A rack power switch must show its ratings at the back, where the cords go in. Please design the blank for that label.

It goes on a flat, powder-coated steel panel. Take the label's centre as the datum. The flat field is free for 44 mm to either side, and for 18 mm up and down; beyond that come an outlet's flange, the cord glands' nuts and the panel's bends. One stud's end, 4 mm across and flush with the panel, lies under the label, 6 mm to one side of the centre and 8 mm above it.

The text has to stay readable for the life of the unit, with room air of -5 to 45 °C and a case about 12 K warmer. Hands and plugs brush past it. Each unit has one label, so we need 4,000 a year.

Polyester film bears the 57 °C that the panel can reach (45 + 12), and doesn't tear when a plug brushes it as paper would. It is 0.25 mm thick and lies flat over the end of the stud.

The blank is 72 x 24 mm. In the free field that leaves 8 mm at each end and 6 mm above and below, so it can be placed by hand without riding up on a flange or a bend. The corners have a radius of 2 mm, because a sharp corner is the first to catch and lift.

One stroke of a steel-rule die cuts the outline. There are no holes or inner cuts, so the die is a single bent rule, which is cheap enough for 4,000 labels a year.

The part in FreeCAD (millimetres):

```python
"""Rating label."""

import FreeCAD as App
import Part
from FreeCAD import Vector

LABEL = (72, 24)
LABEL_CORNER = 2
FILM = 0.25


def pads(size, span, radius):
    """A rectangular pad with round corners, centred on the origin, between two heights."""
    box = Part.makeBox(size[0], size[1], span[1] - span[0], Vector(-size[0] / 2, -size[1] / 2, span[0]))
    corners = [e for e in box.Edges if e.BoundBox.ZLength > (span[1] - span[0]) / 2]
    return box.makeFillet(radius, corners)


label = pads(LABEL, (0, FILM), LABEL_CORNER)

result = label
Part.show(result)
```
